This is the large gear for the spindle's low range, used with big face mills. It sits on a sliding sleeve round the spindle's axis. Its seat there is 110.06 mm in diameter and 32 mm long, under a shoulder of 120 mm; a key 10 mm wide and 28 mm long stands 3 mm proud. For the low range the sleeve moves down 38 mm at standstill, and the gear slides into a 23-tooth pinion of module 2.5, on an axis 152.5 mm away. They then overlap over the gear's lowest 22 mm. The spindle takes 353 N m. In the high range the gear is out of mesh but turns along at up to 1,800 rpm, and another wheel turns 35 mm above the seat's lower end. A fixed rod of 16 mm stands 137 mm from the axis. Oil jets lubricate the room. The gear must come off for repairs. Yearly need: 150.

The axis distance gives 122 teeth in all, so this gear has 99. Its tips reach 126 mm from the axis, 3 mm short of the fixed rod.

Gears at standstill seldom meet tooth to gap. The teeth are therefore pointed at the lower end, so that they turn the pinion's aside. Points on both gears leave about 18 mm of full face. The force is 353 N m / 124 mm = 2.9 kN, and the tooth root sees about 2,900 / (18 x 2.5 x 0.45) = 140 N/mm2. Case-hardened 16MnCr5 bears this easily, and its hard points survive the shifting.

At 32 mm the gear fills its seat, has room for the whole key, and stays 3 mm below the wheel above. The bore is 110 mm, a press fit of 0.06 mm. Four 9 mm holes take a puller.

The gear is turned, broached, hobbed, pointed, hardened and ground.

The part in FreeCAD (millimetres):

```python
"""Bull gear."""

import math
import FreeCAD as App
import Part
from FreeCAD import Vector

PZ = Vector(0, 0, 1)
BACKLASH = 0.05  # of the module, off each tooth
TOOTH_RIDGE = 0.1  # of the module: what is left of the end of a tooth that slides into mesh
HEAD_MODULE = 2.5
BULL_TEETH = 99
WIDTH = 32
BORE = 110
KEY = (10, 8, 5, 3.3)  # DIN 6885: width, height, depth in shaft and hub


def polar(r, degrees):
    return Vector(r * math.cos(math.radians(degrees)), r * math.sin(math.radians(degrees)), 0)


def circle_of(d, n, start=0):
    return [polar(d / 2, start + 360 * k / n) for k in range(n)]


def tooth_half(module, teeth, radius, backlash):
    """Half the angle, in degrees, that a 20 degree involute tooth spans at radius."""
    pitch, pressure = module * teeth / 2, math.radians(20)
    roll = math.acos(min(1, pitch * math.cos(pressure) / radius))
    return math.degrees((math.pi * module / 2 - backlash) / (2 * pitch) + math.tan(pressure) - pressure - math.tan(roll) + roll)


def spline(points):
    curve = Part.BSplineCurve()
    curve.interpolate(points)
    return curve.toShape()


def toothed(teeth, flank):
    """A wheel's outline from one flank, given as (radius, half angle) from root to tip; a tooth lies on +x."""
    edges, step = [], 360 / teeth
    (root, wide), (tip, narrow) = flank[0], flank[-1]
    for a in (k * step for k in range(teeth)):
        edges.append(spline([polar(r, a - half) for r, half in flank]))
        edges.append(Part.Arc(polar(tip, a - narrow), polar(tip, a), polar(tip, a + narrow)).toShape())
        edges.append(spline([polar(r, a + half) for r, half in reversed(flank)]))
        edges.append(Part.Arc(polar(root, a + wide), polar(root, a + step / 2), polar(root, a + step - wide)).toShape())
    return Part.Face(Part.Wire(edges))


def spur(module, teeth):
    pitch = module * teeth / 2
    root, tip = pitch - 1.25 * module, pitch + module
    radii = [root + (tip - root) * share for share in (0, 0.12, 0.35, 0.65, 1)]
    return toothed(teeth, [(r, tooth_half(module, teeth, r, BACKLASH * module)) for r in radii])


def tooth_vee(module, teeth):
    """Radius and depth of the inner and outer end of the 90 degree groove that runs along each gap."""
    pitch = module * teeth / 2
    return [(r, r * math.tan(math.pi / teeth) - TOOTH_RIDGE * module / 2) for r in (pitch - module, pitch + 1.5 * module)]


def pointed(module, teeth, width):
    """A wheel whose teeth are pointed at the lower end, which slides into mesh, so that they turn each other aside."""
    ends = tooth_vee(module, teeth)
    sections = []
    for r, depth in ends:
        corners = [Vector(r, 0, depth), Vector(r, depth + 0.05, -0.05), Vector(r, -depth - 0.05, -0.05)]
        sections.append(Part.makePolygon(corners + corners[:1]))
    groove = Part.makeLoft(sections, True, True)

    # half a cone rounds off the inner end of the groove
    r, depth = ends[0]
    corners = [Vector(r, 0, depth), Vector(r, depth + 0.05, -0.05), Vector(r, 0, -0.05)]
    half_section = Part.Face(Part.makePolygon(corners + corners[:1]))
    vee = groove.fuse(half_section.revolve(Vector(r, 0, 0), PZ, 180))

    wheel = spur(module, teeth).extrude(Vector(0, 0, width))
    return wheel.cut([vee.rotated(Vector(0, 0, 0), PZ, 360 * (k + 0.5) / teeth) for k in range(teeth)])


def keyed_bore(d, length):
    width, _, _, depth = KEY
    keyway = Part.makeBox(d / 2 + depth, width, length, Vector(0, -width / 2, 0))
    return Part.makeCylinder(d / 2, length).fuse(keyway).removeSplitter()


BULL_HOLES = circle_of(176, 4, 45)  # for a puller

gear = pointed(HEAD_MODULE, BULL_TEETH, WIDTH)
gear = gear.cut(keyed_bore(BORE, WIDTH))
gear = gear.cut([Part.makeCylinder(9 / 2, WIDTH, place) for place in BULL_HOLES])

result = gear
Part.show(result)
```
